- Fills the space round the rear coil ends of a water-cooled spindle motor, holds them still and leads their heat outward.
- Datum: the stator core's rear face and the motor's axis; angles run counterclockwise from the top, seen from the rear.
- Coil ends: a ring from 153 to 186 across, standing out 25.
- The cooling jacket surrounds them with a 192 bore. Its keyway, 4 wide and out to radius 102.2, runs past them at 45° and is to be filled too.
- The rotor turns inside, 139 across, up to 4,500 rpm.
- A fixed bearing cap begins 29 behind the datum.
- Three 16 mm² leads come out side by side at radius 89, about -90°; four sensors, 3 across, at radius 88, at -112, -127, -142 and -172°.
- Slot papers and wedges stand 3 out of the core.
- 400 a year.

Air round the coil ends would insulate them, so the space has to be filled without voids. I pour filled epoxy under vacuum, with the jacket as the outer wall and a mandrel as the inner one; no separate mould is left to remove outside.

The resin is only 3 thick between coils and jacket, which keeps the heat's path short. Its bore is 142, so it stays 1.5 clear of the rotor. It stands 27 high: 2 over the coils, and 2 short of the bearing cap. The leads pass through a 20 x 8 opening and the sensors through 3.1 holes in that top layer. At the core the resin flows round the papers and wedges and locks them.

The part in build123d (millimetres):

```python
"""Rear potting."""

from math import cos, radians, tan
from build123d import *

EDGE = 1
END_TURN_L = 25
END_TURN_D = (153, 186)
STATOR_D = 200
SLOTS = 36
STATOR_KEY, STATOR_KEY_ANGLE, KEY_PLAY = (40, 4, 4), 45, 0.2  # DIN 6885 A, behind a tooth; holds the core when a hot jacket lets go
JACKET_KEYWAY_R = (STATOR_D + STATOR_KEY[2]) / 2 + KEY_PLAY
WEDGE_R = 71
WEDGE_T = 1.5
WEDGE_W = 6
SLOT_R = 89
SLOT_FILLET = 2
LINER_OUT = 3
CLOSER_R = WEDGE_R + WEDGE_T
JACKET_LIP_D = 192
THERMISTOR_R = 88
THERMISTOR_D = 3
THERMISTOR_ANGLES, PROBE_ANGLE = (-112, -142, -172), -127  # three slots apart, one on each phase; and the Pt1000
LEADS = (178, 1, -90)
LEADS_SLOT = (20, 8)
POTTING_BORE, POTTING_L = 2 * WEDGE_R, END_TURN_L + 2


def section(zero, *corners):
    """Half section of a round piece, from corners given as (diameter, station)."""
    with BuildSketch(Plane.XZ) as sketch:
        Polygon(*[(d / 2, x - zero) for d, x in corners], align=None)
    return sketch.sketch


def band(inner, outer, z, width):
    """Half section of a groove or ring that is centred on z."""
    return section(-z, (inner, -width / 2), (outer, -width / 2), (outer, width / 2), (inner, width / 2))


def rearward(pattern, z):
    """Places on a face that looks toward the tail."""
    circle, count, first = pattern
    return [Rot(0, 0, first + 360 * k / count) * Pos(circle / 2, 0, z) for k in range(count)]


def keyway(inner, outer):
    """Section of the stator's keyway between two radii."""
    with BuildSketch() as slot, PolarLocations(inner, 1, STATOR_KEY_ANGLE):
        Rectangle(outer - inner, STATOR_KEY[1], align=(Align.MIN, Align.CENTER))
    return slot.sketch


def slot_half(r, inset):
    """Half the width of a slot between parallel teeth, at a radius, less a layer on its flanks."""
    flare = radians(180 / SLOTS)
    return WEDGE_W / 2 + (r - CLOSER_R) * tan(flare) - inset / cos(flare)


def slot_body(inset=0):
    """One slot behind its wedge, less a layer on its flanks and floor."""
    top, floor = CLOSER_R, SLOT_R - inset
    narrow, wide = (slot_half(r, inset) for r in (top, floor))
    with BuildSketch() as slot:
        Polygon((top, -narrow), (floor, -wide), (floor, wide), (top, narrow), align=None)
        fillet(slot.vertices().group_by(Axis.X)[-1], SLOT_FILLET - inset)
    return slot.sketch


def end_turns():
    """The laced coil ends, over a core face at z = 0."""
    with BuildPart() as ring:
        revolve(band(*END_TURN_D, (END_TURN_L + LINER_OUT) / 2, END_TURN_L - LINER_OUT), Axis.Z)
        fillet(ring.edges().filter_by(GeomType.CIRCLE).group_by(Axis.Z)[-1], EDGE)
    return ring.part


def sensor_places(z):
    """The three thermistors' places in the rear coil ends, and the probe's."""
    return [Rot(0, 0, angle) * Pos(THERMISTOR_R, 0, z) for angle in (*THERMISTOR_ANGLES, PROBE_ANGLE)]


def potting(outside):
    """Resin round the coil ends, which leads their heat into the jacket; z = 0 is the core's face."""
    with BuildPart() as resin:
        revolve(band(POTTING_BORE, outside, POTTING_L / 2, POTTING_L), Axis.Z)
        extrude(keyway(END_TURN_D[1] / 2, JACKET_KEYWAY_R), POTTING_L)
        add(end_turns(), mode=Mode.SUBTRACT)
        with BuildSketch(), PolarLocations(0, SLOTS):
            add(slot_body())
            with Locations((WEDGE_R, 0)):
                Rectangle(2 * WEDGE_T, WEDGE_W)
        extrude(amount=LINER_OUT, mode=Mode.SUBTRACT)
    return resin.part


with BuildPart() as resin:
    add(potting(JACKET_LIP_D))
    with BuildSketch(Plane(rearward(LEADS, END_TURN_L)[0])):
        SlotOverall(*LEADS_SLOT, rotation=90)
    with BuildSketch(*map(Plane, sensor_places(END_TURN_L))):
        Circle(THERMISTOR_D / 2 + 0.05)
    extrude(amount=POTTING_L - END_TURN_L, mode=Mode.SUBTRACT)

result = resin.part
```
